A robot joint's brake disc is clamped in a slip clutch, so that a sudden stop doesn't break the reducer. You design the friction layer, one on each side of the disc.

The hub inside is Ø25 mm. On one side the layer rubs on the hub's steel flange, Ø35; on the other on a steel pressure washer of Ø35.6. The faces are 2.5 mm apart and the disc takes 1.5 mm of that. A disc spring presses the stack with 85 N.

The clutch must slip between 0.77 and 1.06 N m at the motor shaft, which is 78 to 107 N m behind the 101:1 reducer. It slips only in emergency stops, dry, in a closed housing that gets warm. Each arm takes six, so 6,000 a year.

With the spring given, friction and mean radius set the slip torque. A ring from Ø25.3 to Ø35 uses the whole flange and just clears the hub; its mean radius is 15.1 mm. Two faces give 2 × 85 × 0.0151 = 2.57 N m times the friction. A phenolic friction laminate grips steel at 0.3 to 0.4, so the clutch slips at 0.77 to 1.03 N m. That only just fits the window, so each clutch has to be run in and tried on the bench.

Bare steel on steel could seize or polish, and its friction would wander. Pressure on the laminate is low, 85 N on 459 mm² or 0.19 MPa, and slips are rare, so 0.5 mm is enough to wear and just fills the room.

The ring is plain and flat, laser cut from sheet, and bonded to the disc over its whole face. It needs no holes or rivets.

The model, in build123d:

```python
"""Large brake lining. One is bonded to each side of the brake disc. They grip steel by 0.3 to 0.4, so a large joint slips at 78 to 104 N m and a wrist joint at 18 to 24:
over 1.5 times the reducer's rated torque, and under its peak. Each clutch is run in and tried on the bench."""

from build123d import *

SHOULDER_OUT = 120
GAP = 0.5  # turning gap under the band
RING_T = 1.5
DISC_UP = 5.2
LINING_T = 0.5
WASHER_T = 0.8
CLUTCH_PLAY = 0.15
READ_GAP = 1.4
MAGNET_HUB_H = 5.6
MAGNET_SHIFT = 0.8
LOW_POST = 12
HIGH_POST = 10
BOARD_T = 1.6


class Size:
    """A size of joint. Its axis is z, with the cap up and the output down; the branch runs along x.
    waist: the link's radius at shares of its length;
    wave: the bearing spring's radii, sheet, working height and newtons; clutch: the brake's disc spring, as sheet, free and fitted height and newtons;
    clip: groove radius, thickness, width and lug; seal: the shaft seal's inner radius and width; bus_hole: radius in the drive board;
    flange_pocket, plate_pocket: mean radius and width; phase: motor lead and amps at the rated torque."""

    def __init__(s, **sizes):
        vars(s).update(sizes)
        s.collar_r, s.branch_r = s.r - RING_T, s.r - s.wall - 1.2
        s.flange_top = -s.mouth - GAP
        s.flange_low = s.flange_top - s.collar
        s.gear_out = s.flange_top - 2
        s.gear_step = s.gear_out + s.spline_h
        s.gear_back = s.gear_step + s.gear_h
        s.plate_top = s.gear_back + s.plate_t
        s.seat = s.plate_top + s.rim_t
        s.front_bearing = s.gear_back + 1
        s.rotor_low = s.front_bearing + s.bearing_w + 1
        s.stack_low = s.rotor_low + 2
        s.rear_bearing = s.stack_low + s.stack + s.winding + 1.5
        s.deck = s.rear_bearing + s.bearing_w + 2
        s.encoder_board = s.deck + LOW_POST
        s.hub_top = s.encoder_board - READ_GAP
        s.tail = s.hub_top - s.tail_w
        s.drive_board = s.encoder_board + BOARD_T + HIGH_POST
        s.output_magnet = s.encoder_board + BOARD_T + READ_GAP
        s.tube_top = s.output_magnet + MAGNET_HUB_H + MAGNET_SHIFT
        s.washer = s.deck + DISC_UP - LINING_T - WASHER_T
        s.nose_r, s.can_r, s.register_r = s.shaft_r - 0.5, s.stator_r + 3, s.gear_circle - 6


LARGE = Size(
    name="Large", r=49, mouth=53.5, collar=8.5, band=4.5, step=SHOULDER_OUT, seam=61, waist=((0.5, 44),), split=34.5, trim_z=53.5, trim_r=47, crown_r=38, trim_h=8.5,
    wall=3.5, socket_r=44, coupling=(12, 3, 8), link_flange=5, lug_r=42, shelf=7,
    gear=20, gear_r=45, gear_h=19, spline_r=35, spline_h=8.5, teeth_r=25.4, gear_screws=(12, 3, 30), gear_circle=42, output_screws=(16, 3, 10), output_circle=31,
    plate_t=2.5, rim_t=3, stator_r=35, stack=10, winding=5, gap_r=25.5, rotor_r=20, bearing="6804", shaft_r=10, bearing_r=16, bearing_w=7, race=1.9,
    wave=(13.2, 15.8, 0.4, 1.6, 50), bore_r=6, tube_r=7.5, tail_bearing="6702-2Z", tail_r=10.5, tail_w=4, seal=(12, 4), bus_hole=7, bracket_post="Board post",
    hub_r=12.5, hub_flange=17.5, clutch=(0.45, 1.05, 0.6, 85), disc_teeth=3, clip=(11.95, 1.2, 3, 4.4), pin_r=30.5, posts=(14, 120, 240), post_r=34, magnet_r=22.25, board_r=42,
    sockets={"J1": (9.5, 21, 0), "J2": (21.5, 9, 0), "J3": (20.5, -7.5, -90), "J4": (23, -24, 0), "J5": (-28, -13.5, 0), "J6": (13, 6, 90), "J7": (21, 19, 0), "J8": (-2, 21, 0)},
    encoder_socket=(22, -24.5, 90), flange_pocket=(18.5, 16), plate_pocket=(27, 12),
    motor="70 x 10, bore 40, 48 V, 0.75 N m", phase=("AWG16", 7.2), rated=52, peak=107, speed=190)


def section(points):
    """Half a section, as (r, z), to revolve about z."""
    return Face(Wire.make_polygon([(r, 0, z) for r, z in points]))


def ring_section(r0, r1, z0, z1):
    return [(r0, z0), (r1, z0), (r1, z1), (r0, z1)]


s = LARGE
points = ring_section(s.hub_r + CLUTCH_PLAY, s.hub_flange, 0, LINING_T)

with BuildPart() as piece:
    revolve(section(points), Axis.Z)

result = piece.part
```
